A linear axis with a welding head hangs on the front of this part, which spans two posts 40 mm wide, centred 430 mm to the left and right of its middle; 120 a year. From that middle, the posts take M6 slot nuts at any height, two pins support the part from 75 mm below, a cable tray lies 75 mm above with M4 screws at x 60, 190 and 320 mm, and the axis brings M5 screws at x -369, -72 and 225 mm, 57 mm above and below. Each weld pushes up with 120 N, 198 mm ahead of the front face, and should lift the tips by less than 0.5 mm; closed doors leave 880 mm of length.

The weld does not so much bend this part as twist it, and the twist of a flat plate falls with the cube of its thickness. With the head in mid-span, each half takes 11,880 N mm over 430 mm. At 12.7 mm that gives 0.002 rad, or 0.4 mm at the tips. A 9.5 mm plate would give 0.95 mm.

Tray and pins fix the height at 150 mm. The length is 878 mm, 1 mm short of the door at each end.

The outline is laser-cut from 6061-T6 plate, then drilled and tapped. The thickness also gives the axis screws a full M5 thread and leaves room for M4 threads in the upper edge. The lower edge stays straight, because it rests on the pins and sets the beam level.

Four 6.6 mm holes at x ±430 mm take the post screws, 57 mm above and below the middle. There they meet the posts' slots. Holes at x ±395 mm would miss the slots by 35 mm and take no screw, so the plate has none there.

The model, in CadQuery:

```python
"""Beam plate. Its front on z = 0, y up."""

import math
import cadquery as cq

PITCH = {3: 0.5, 4: 0.7, 5: 0.8, 6: 1, 8: 1.25, 14: 1}  # M14 is a fine thread
TAP_DRILL = {3: 2.5, 4: 3.3, 5: 4.2, 6: 5, 8: 6.8, 14: 13}
CLEAR = {3: 3.4, 4: 4.5, 5: 5.5, 6: 6.6, 8: 9}
SIDES = (-1, 1)
SIZE = 900
HALF = SIZE / 2
PROFILE = 40
POST_X = HALF - PROFILE / 2
X_LENGTH, Y_LENGTH = 768, 707  # far end to motor face
HOME = 72
MOUNT_Y = 57
MOUNT_X = {X_LENGTH: (55, 352, 649), Y_LENGTH: (55, 325, 595)}
BEAM_L = 878
BEAM_H = 150
BEAM_T = 12.7
HEAD_X = -352
BEAM_SCREWS = [(a * POST_X, b * 57) for a in SIDES for b in SIDES]
CHAIN_TRAY_SCREWS = (60, 190, 320)


def tap(body, points, m, depth):
    """Blind threads, with the tap drill three pitches deeper."""
    return (
        body.pushPoints(points)
        .circle(m / 2)
        .cutBlind(depth)
        .pushPoints(points)
        .circle(TAP_DRILL[m] / 2)
        .cutBlind(depth + math.ceil(3 * PITCH[m]))
    )


def about(centre, points):
    return [(centre[0] + a, centre[1] + b) for a, b in points]


def mount_holes(length):
    return [(x, s * MOUNT_Y) for x in MOUNT_X[length] for s in SIDES]


beam = (
    cq.Workplane("XY")
    .rect(BEAM_L, BEAM_H)
    .extrude(-BEAM_T)
    .edges("|Z")
    .fillet(2)
    .pushPoints(BEAM_SCREWS)
    .hole(CLEAR[6])
    .pushPoints(about((HEAD_X - HOME, 0), mount_holes(X_LENGTH)))
    .hole(5)
)
top = cq.Workplane("XZ", origin=(0, BEAM_H / 2, -BEAM_T / 2))
beam = tap(beam.copyWorkplane(top), [(x, 0) for x in CHAIN_TRAY_SCREWS], 4, 10)

result = beam
```
